- End piece of a kitchen robot's wrist: carries the tool, two buttons and a socket. Datum: tool face, z = 0, arm toward −z.
- Arm side: 50 mm js6 spigot ending at z = −20.5, its shoulder at −30.7, with an O-ring. Eight M2 radial threads at z = −24.5, every 45° from 0°, covered by a 5 mm rubber band. The arm is 58 mm across.
- A 42.6 mm circuit board lies on the spigot's end.
- Tool side: M4 × 10 screws through 2 mm, on a 49 mm circle, every 60° from 30°, and at 120°, 180° and 240°. Pilot 31.5 × 1.3 mm; 4 × 8 mm dowel at 75°, 3 mm proud.
- At z = −12: M12 buttons at ±60°, on 15.9 mm rings, with 6 mm of shank below them; at 0° an M8 socket fitted from inside, with an 11 mm collar and a flat 3.5 mm from its axis, for a 3 mm wall.
- 90 N at the face, 51 N m twist, at which the wrist's brake slips; steam and fat.
- 1,000 yearly.

This is a cup: tool threads in its rim, electronics inside. It is cut from 6061 bar. The round profile is turned from both ends, the second time in soft jaws bored to the finished outside, so that the tool pilot and arm seat stay concentric. Then the ports, pocket and threads are milled. Anodising follows.

The bore is 43 mm, just wider than the board. That leaves a 7.5 mm wall for the M4 threads on their 49 mm circle. The floor is 4 mm thick, or 2.5 mm under the 1.5 mm deep pilot.

The 50 mm seat is 9.5 mm deep. If its fit carried nothing, 51 N m would load each M2 screw with 51 / (8 × 0.025) = 255 N, about a quarter of what shears an A4-80 one. A 0.5 mm deep groove takes the band over their heads.

Each button has a 16 mm spot face with 6.3 mm of wall behind it for its thread. At the socket, a 17.4 mm wide pocket, open to the rear, thins the wall to 3 mm and lets the socket in from behind. A flat in the hole stops it turning.

CAD program (FreeCAD, mm):

```python
"""Tool flange."""

import math
import FreeCAD as App
import Part
from FreeCAD import Vector

HAND = 167
ROLL_SEAM = {1: 137, 3: 152, 5: 124, 7: 114.5}  # along the link that houses the joint
PITCH = {1.6: 0.35, 2: 0.4, 2.5: 0.45, 3: 0.5, 4: 0.7, 6: 1, 7: 0.5, 8: 1, 12: 1, 16: 1}
CLEAR = {1.6: 1.8, 2: 2.3, 2.5: 2.8, 3: 3.4, 4: 4.5, 5: 5.5}
SUNK_BELOW = 0.1
SMALL_HEAD = {2: (3.8, 0.3), 2.5: (4.7, 0.4), 3: (5.5, 0.4)}  # ISO 14581 head of the screws under the bands: across, height of its rim
LEAD = 0.3
SCREWS = 8
GROOVE = 0.5

# Small joint
D, SHELL, BAND, ROW_PITCH, OUTPUT_ROW = 50, 58, 5, 11, 4
RADIAL = 2
R = D / 2
SEAM = OUTPUT_ROW + ROW_PITCH / 2
GROOVE_R = SHELL / 2 - GROOVE

CAMERA_RING = 22.5
FLANGE_BORE = 43
FLANGE_FLOOR = 4
TOOL_CIRCLE, TOOL_SCREW, TOOL_PILOT, TOOL_PILOT_DEPTH = 49, (4, 10), 31.5, 1.5
BUTTON_AT = -12
BUTTON_ANGLE = 60
BUTTON_FLAT = 27.8
SOCKET_FLAT = 27
PORT_THREAD = 9.5
SPOT_FACE = 16
SOCKET_THREAD, SOCKET_KEY, SOCKET_WALL = 8, 3.5, 3  # M8 as IEC 61076-2-104; a flat clocks it
SOCKET_POCKET = (17.4, 6, 3.2)  # the pocket behind it: width, depth past its axis, corner
TOOL_DOWEL, TOOL_DOWEL_ANGLE, TOOL_DOWEL_OUT = (4, 8), 75, 3  # on the screws' circle, as ISO 9409-1
ADAPTER_FLOOR = 2
ADAPTER_NOTCHES = (30, 120, 180, 240, 330)
PIN_PRESS = 0.02
UP, DOWN = Vector(0, 0, 1), Vector(0, 0, -1)


def polar(r, angle, z=0.0):
    return Vector(r * math.cos(math.radians(angle)), r * math.sin(math.radians(angle)), z)


def angles(count, start=0.0):
    return [start + 360 * k / count for k in range(count)]


def chamfered(points):
    """Corners (r, z) of a turned profile; a third number chamfers that corner."""
    corners = []
    for k, (r, z, *size) in enumerate(points):
        if not size:
            corners.append((r, z))
        for other in (points[k - 1], points[(k + 1) % len(points)]) if size else ():
            share = size[0] / math.dist((r, z), other[:2])
            corners.append((r + (other[0] - r) * share, z + (other[1] - z) * share))
    return corners


def turned(points):
    """A solid of revolution about Z from the corners (r, z) of its profile."""
    corners = [Vector(r, 0, z) for r, z in chamfered(points)]
    face = Part.Face(Part.makePolygon(corners + corners[:1]))
    return face.revolve(Vector(0, 0, 0), UP, 360)


def bore(at, along, wall):
    """A drilling tool; wall lists (radius, depth) from its mouth to its end."""
    tool = turned([(0, 0), *wall, (0, wall[-1][1])])
    tool.Placement = App.Placement(at, App.Rotation(UP, along))
    return tool


def tapped(at, along, size, length):
    """A blind tapped hole, drilled two pitches deeper than its thread."""
    r = round(size - PITCH[size], 2) / 2
    return bore(at, along, [(size / 2, 0), (size / 2, length), (r, length), (r, length + 2 * PITCH[size])])


def band_screws(row):
    """Their seats leave the band an unbroken land of 0.5 or more on both sides."""
    head, rim = SMALL_HEAD[RADIAL]
    r, sink = CLEAR[RADIAL] / 2, head / 2 + SUNK_BELOW
    wall = [(sink, 0), (sink, rim), (r, rim + sink - r), (r, GROOVE_R - R + 1)]
    return [bore(polar(GROOVE_R, a, row), polar(-1, a), wall) for a in angles(SCREWS)]


RING_SEAM = ROLL_SEAM[7] - HAND
RING_FACE = RING_SEAM + SEAM
FLANGE_SEAM, SPIGOT_END = RING_SEAM + CAMERA_RING, RING_FACE + CAMERA_RING
FLANGE_ROW = SPIGOT_END - OUTPUT_ROW


def band_groove(row):
    return [(SHELL / 2, row - BAND / 2), (GROOVE_R, row - BAND / 2), (GROOVE_R, row + BAND / 2), (SHELL / 2, row + BAND / 2)]


def tool_flange_profile():
    return [(0, -FLANGE_FLOOR), (FLANGE_BORE / 2, -FLANGE_FLOOR), (FLANGE_BORE / 2, SPIGOT_END), (R, SPIGOT_END), (R, FLANGE_SEAM, LEAD), (SHELL / 2, FLANGE_SEAM),
            *band_groove(FLANGE_ROW), (SHELL / 2, 0, 0.6), (TOOL_PILOT / 2, 0, LEAD), (TOOL_PILOT / 2, -TOOL_PILOT_DEPTH), (0, -TOOL_PILOT_DEPTH)]


FLANGE_PORTS = {"Green button": (-BUTTON_ANGLE, BUTTON_FLAT, 12), "Blue button": (BUTTON_ANGLE, BUTTON_FLAT, 12), "Tool socket": (0, SOCKET_FLAT, 8)}


def flange_spot_faces():
    return [Part.makeCylinder(SPOT_FACE / 2, 2, polar(flat, a, BUTTON_AT), polar(1, a)) for a, flat, _ in FLANGE_PORTS.values()]


def flange_ports():
    return [tapped(polar(flat, a, BUTTON_AT), polar(-1, a), thread, PORT_THREAD) for name, (a, flat, thread) in FLANGE_PORTS.items() if name.endswith("button")]


def flange_socket_hole(play=0.05):
    """The hole for the bulkhead socket; its flat faces up."""
    x, t = SOCKET_FLAT - SOCKET_WALL, SOCKET_THREAD
    hole = Part.makeCylinder(t / 2 + play, SOCKET_WALL, Vector(x, 0, BUTTON_AT), Vector(1, 0, 0))
    above = Part.makeBox(SOCKET_WALL + 2, 2 * t, t, Vector(x - 1, -t, BUTTON_AT + SOCKET_KEY + play))
    return hole.cut(above)


def socket_pocket():
    """The flat on which the socket's O-ring seals."""
    width, past, corner = SOCKET_POCKET
    x0, x1 = FLANGE_BORE / 2 - 8, SOCKET_FLAT - SOCKET_WALL
    height = -FLANGE_SEAM
    box = Part.makeBox(x1 - x0, width, height, Vector(x0, -width / 2, BUTTON_AT + past - height))
    return box.makeFillet(corner, [e for e in box.Edges if e.BoundBox.ZLength > height / 2])


def tool_face_holes():
    """Six evenly spaced threads take any tool; three more lie between them, on the side that has no ports"""
    size, length = TOOL_SCREW
    return [tapped(polar(TOOL_CIRCLE / 2, a), DOWN, size, length - ADAPTER_FLOOR + 2 * PITCH[size]) for a in sorted({*angles(6, 30), *ADAPTER_NOTCHES})]


def tool_dowel_hole():
    return Part.makeCylinder((TOOL_DOWEL[0] - PIN_PRESS) / 2, TOOL_DOWEL[1] - TOOL_DOWEL_OUT + 0.8, polar(TOOL_CIRCLE / 2, TOOL_DOWEL_ANGLE), DOWN)


flange = turned(tool_flange_profile())
flange = flange.cut(flange_spot_faces())
flange = flange.cut(socket_pocket())
flange = flange.cut(flange_socket_hole())
flange = flange.cut(band_screws(FLANGE_ROW) + flange_ports() + tool_face_holes() + [tool_dowel_hole()])

result = flange.removeSplitter()
Part.show(result)
```
